Carries a toaster's two bread racks up and down outside the chamber's drive wall. Datum: x from that wall's inner face (wall 0.8 thick), y from the middle, heights from the counter, all at rest.
- Moves 55 down, and 20 up until it meets a flange at height 178.7.
- Racks: 0.6 mm steel at y ±26, ending at x 4, with tabs 7 mm wide at heights 104 and 126.
- Lever arm: flat foot at x 5.5, y 3 to 17, heights 86 to 111.
- Four 2 mm grid rods at height 138, y ±6.5 and ±45.5. Springs draw each 10.9 mm toward y ±26 once the carriage is down; it must spread them again as it rises.
- Holding keeper below and switch wedge above share a 2.9 mm screw at x 26.5, y -14.5; keeper sleeve's top at height 94. The wedge has a 2.8 mm peg at y -24.5.
- A hand may press 50 N through to the keeper.
- Warm, crumbs; 100,000 a year.

One stamping can do all of this: hold the racks, spread the grids and carry the latch. I use 1.5 mm galvanised steel, tumbled after stamping so that the rods slide smoothly on its edges.

The plate stands 3.2 mm off the wall. Two horns rise from it, centred on the slots and 37 mm wide, which just holds the rods at their open places. Above height 139.5 they taper to 14 mm at the tip, narrow enough to enter between closed rods. The taper is steeper in its lower part, where the springs pull hardest. The tips end at 158.7 and so meet the flange after 20 mm. Between the horns the plate stays low and passes under the inner rods.

The racks' tabs go through 1.5 x 7.3 mm slots and are folded behind. A shelf, 29 mm wide, is bent out for keeper and wedge. With 50 N at the screw its root sees 50 x 19.5 / 10.9 = 90 MPa. A second hole takes the peg, so the wedge can't turn.

The part in FreeCAD (millimetres):

```python
"""Carriage. x runs across the toaster, y up, z away from the drive wall. The two horns spread the grids as it rises."""

import math

import FreeCAD as App
import Part
from FreeCAD import Vector

SLOT_X = -11
SLOT_Y = 26
CHAMBER = 274
WALL = 0.8
WALL_X = SLOT_X + CHAMBER / 2  # inner face of the drive wall
FRAME_Z = 179.5
GRID_Y = 19.5
CROSS_Z = 138
GRID_ROD = 2
EXTRA = 20
RACK_Z = 107
RACK_T = 0.6
RACK_TAB = 7
RACK_TABS = (-3, 19)
PLATE_X, PLATE_T, PLATE_Z, CAM_Z, CAM_IN = 4, 1.5, 94, (CROSS_Z + 1.5, FRAME_Z - WALL - EXTRA), 11.5
EAR_Z = (80, 156)
LATCH_X = 152.5
LATCH_Y = -14.5
PEG_Y = -10
SIDES = (-1, 1)
Y = Vector(0, 1, 0)
Z = Vector(0, 0, 1)


def flange(at, out, fold, width, length, t):
    """A bend and its flat leg. at is the middle of the edge, on the face that the leg folds toward."""
    r = t
    h = math.sqrt(0.5)
    across = out.cross(fold) * width
    start = at - across * 0.5

    def point(u, v):
        return start + out * u + fold * v

    edges = [
        Part.Arc(point(0, 0), point(r * h, r - r * h), point(r, r)).toShape(),
        Part.LineSegment(point(r, r), point(r, r + length)).toShape(),
        Part.LineSegment(point(r, r + length), point(r + t, r + length)).toShape(),
        Part.LineSegment(point(r + t, r + length), point(r + t, r)).toShape(),
        Part.Arc(point(r + t, r), point((r + t) * h, r - (r + t) * h), point(0, -t)).toShape(),
        Part.LineSegment(point(0, -t), point(0, 0)).toShape(),
    ]
    return Part.Face(Part.Wire(edges)).extrude(across)


horn, low = GRID_Y - GRID_ROD / 2, PLATE_Z + 2 * PLATE_T
flank = [(horn, low), (horn, CAM_Z[0]), (horn - 4, CAM_Z[0] + 10), (horn - CAM_IN, CAM_Z[1])]  # steeper where the grid spring pulls hardest

carriage = Part.makeBox(2 * SLOT_Y, CROSS_Z - EXTRA - 2.5 - low, PLATE_T, Vector(-SLOT_Y, low, PLATE_X))
parts = []
for y in (-SLOT_Y, SLOT_Y):
    outline = [Vector(y + s * half, z, PLATE_X) for s in (1, -1) for half, z in flank[::s]]
    parts.append(Part.Face(Part.makePolygon(outline + outline[:1])).extrude(Z * PLATE_T))
parts.append(Part.makeBox(18, low - EAR_Z[0], PLATE_T, Vector(1, EAR_Z[0] + 4, PLATE_X)))
carriage = carriage.multiFuse(parts).removeSplitter()
corners = [e for e in carriage.Edges if e.BoundBox.ZLength > 1 and abs(e.CenterOfMass.y - low) > 1]
carriage = carriage.makeFillet(1.5, corners)

# a tab's back lies against the side of its slot
slots = [
    Part.makeBox(
        PLATE_T,
        RACK_TAB + 0.3,
        PLATE_T + 2,
        Vector(s * SLOT_Y - RACK_T / 2 - 0.1, RACK_Z + z - (RACK_TAB + 0.3) / 2, PLATE_X - 1),
    )
    for s in SIDES
    for z in RACK_TABS
]
carriage = carriage.cut(slots)

carriage = carriage.fuse(
    flange(Vector(LATCH_Y - 2, low, PLATE_X + PLATE_T), -Y, Z, 29, LATCH_X - WALL_X + 12 - PLATE_X - 2 * PLATE_T, PLATE_T)
).removeSplitter()
holes = [
    Part.makeCylinder(1.55, 4, Vector(LATCH_Y + x, PLATE_Z - 2, LATCH_X - WALL_X), Y)
    for x in (0, PEG_Y)
]
result = carriage.cut(holes)
Part.show(result)
```
